The DC link has four pairs of capacitors, two in series in each. This part connects the middle of every pair, and all four middles with one another.

From the centre of the capacitor bank, the eight M6 terminals to be joined lie at x ±42 and ±126, y ±26.15. Their faces are in one plane. In front of them is a layer 2 mm deep, then an insulating film that must lie flat on your part. At each terminal a contact bush, 15 mm across with a 7.2 mm hole, is soldered to the part's front, and the screw passes through both.

In the same layer the minus plate begins at y 46, and bare positive contacts end at y -50.3. Stay 5.5 mm from both.

Allow for 270 A of ripple at overload, shared equally by the pairs. The cans may stand a few tenths of a millimetre out of place. The part is in air up to about 60 °C and is shaken at 10 to 55 Hz. Annual quantity: 2,000.

Eight terminals in one plane, in a layer 2 mm deep, ask for a flat plate. It is 2 mm copper, laser-cut and tinned, so the joints stay clean and the bushes can be soldered on.

The plate measures 310 × 76 mm. Its edges at y ±38 leave 8 mm to the minus plate and 12.3 mm to the positive contacts, where 5.5 is required. They also leave 11.85 mm from the terminals' centres, so each 15 mm bush lies wholly on copper.

One plain rectangle joins all four pairs, and the current of each pair takes the short way of 52.3 mm straight across. A pair carries 270 / 4 = 68 A. Even a strip no wider than a bush would see only 68 / (15 × 2) = 2.3 A/mm², and the plate offers far more width.

The holes are 7.5 mm, so the bushes' 7.2 mm holes set the play. An M6 screw has 0.6 mm all round, and each can may stand that far off its place without straining its terminal.

The model, in CadQuery:

```python
"""Midpoint plate. The centre of the capacitor bank is at x 0, y 142; Z runs from the terminals' faces toward the front."""

import cadquery as cq


def grid(xs, ys):
    return [(x, y) for y in ys for x in xs]


def row(count, pitch, middle=0):
    return [middle + (k - (count - 1) / 2) * pitch for k in range(count)]


OVERSIZE = {4: 5.5, 6: 7.5}  # wide clearance holes, by thread size
CAN_POLES = 31.7
BANK_Z, CAN_PITCH = 142, 84
CAN_X, CAN_Z = row(4, CAN_PITCH), row(2, CAN_PITCH, BANK_Z)
CAN_MIDDLE = grid(CAN_X, [CAN_Z[0] + CAN_POLES / 2, CAN_Z[1] - CAN_POLES / 2])
BUS_T = 2
BUS_X = 155
MIDDLE_Z = (104, 180)

plate = (
    cq.Workplane("XY")
    .center(0, sum(MIDDLE_Z) / 2)
    .rect(2 * BUS_X, MIDDLE_Z[1] - MIDDLE_Z[0])
    .extrude(BUS_T)
    .edges("|Z")
    .fillet(3)
)
holes = cq.Workplane("XY").pushPoints(CAN_MIDDLE).circle(OVERSIZE[6] / 2).extrude(BUS_T)

result = plate.cut(holes)
```
